The base axis of a robot is driven through a hollow sleeve, and this gear turns the sleeve. Datum is the sleeve's shoulder, 96 mm across. Above it stands a 69.96 mm spigot, and the shoulder has six M5 threads on an 84 mm circle.

The driving pinion has 25 teeth, module 2, 20° pressure angle, with its axis 105 mm away. Its teeth reach from 2.5 mm below the shoulder to 17 mm above it. A fixed housing boss, 108 mm across, hangs 26 mm above the shoulder, and screw heads must clear it.

The pinion gives 14.3 N m at its peak and reverses constantly. The sleeve turns at up to 930 rpm in a greased, sealed room. We build 300 robots a year with one each.

The 105 mm centre distance with 25 teeth of module 2 calls for 80 teeth, a ratio of 3.2. The tip diameter is 164 mm.

A 16 mm face lies wholly within the pinion's teeth, with 1 mm left at the top. Cap heads 5 mm high then end 21 mm above the shoulder, 5 mm below the boss. Peak tooth force is 14.3 / 0.025 = 572 N, which bends a tooth by about 572 / (16 × 2 × 0.43) = 42 MPa. Wear under constant reversal matters more, so the teeth are hardened 42CrMo4.

The blank is a plain disc, turned and drilled with six 5.5 mm holes, then hobbed. The 70 mm bore is ground after hardening, because it centres the teeth on the spigot. The screws clamp the disc and carry the torque by friction.

The part in CadQuery (millimetres):

```python
"""Centre gear."""

import math
import cadquery as cq

LEAD = 0.5  # lead-in chamfer
CLEAR = {3: 3.4, 4: 4.5, 5: 5.5, 6: 6.6, 8: 9, 10: 11, 16: 18}

BACKLASH = 0.08
PRESSURE_ANGLE = math.radians(20)

MODULE, TEETH, WIDTH = 2, 80, 16
CENTRE_GEAR_BORE = 70
SCREW_CIRCLE, SCREWS = 84, 6


def polar(r, angle):
    return (r * math.cos(math.radians(angle)), r * math.sin(math.radians(angle)))


def tip_diameter(module, teeth):
    return module * (teeth + 2)


def tooth_gaps(module, teeth, width):
    """The gaps of an involute spur gear; a tooth lies on +x."""
    pitch_r = module * teeth / 2
    base_r, root_r, out_r = pitch_r * math.cos(PRESSURE_ANGLE), pitch_r - 1.25 * module, pitch_r + 1.15 * module

    def flank(r, side):
        roll = math.acos(min(base_r / r, 1))
        half = (math.pi * module / 2 + BACKLASH) / (2 * pitch_r) + math.tan(roll) - roll - math.tan(PRESSURE_ANGLE) + PRESSURE_ANGLE
        return polar(r, 180 / teeth + side * math.degrees(half))

    foot_r = max(base_r, root_r)
    middle_r = (foot_r + out_r) / 2
    profile = cq.Workplane("XY").moveTo(*flank(root_r, -1))
    if foot_r > root_r:
        profile = profile.lineTo(*flank(foot_r, -1))
    profile = (
        profile.threePointArc(flank(middle_r, -1), flank(out_r, -1))
        .lineTo(*flank(out_r, 1))
        .threePointArc(flank(middle_r, 1), flank(foot_r, 1))
    )
    if foot_r > root_r:
        profile = profile.lineTo(*flank(root_r, 1))
    gap = profile.close().extrude(width)

    gaps = cq.Workplane("XY")
    for k in range(teeth):
        gaps = gaps.add(gap.rotate((0, 0, 0), (0, 0, 1), 360 * k / teeth))
    return gaps


blank = (
    cq.Workplane("XY")
    .circle(tip_diameter(MODULE, TEETH) / 2)
    .circle(CENTRE_GEAR_BORE / 2)
    .extrude(WIDTH)
    .faces("|Z")
    .edges()
    .chamfer(LEAD)
)

gear = (
    blank.faces(">Z")
    .workplane(origin=(0, 0, WIDTH))
    .polarArray(SCREW_CIRCLE / 2, 0, 360, SCREWS)
    .hole(CLEAR[5])
    .cut(tooth_gaps(MODULE, TEETH, WIDTH))
)

result = gear
```
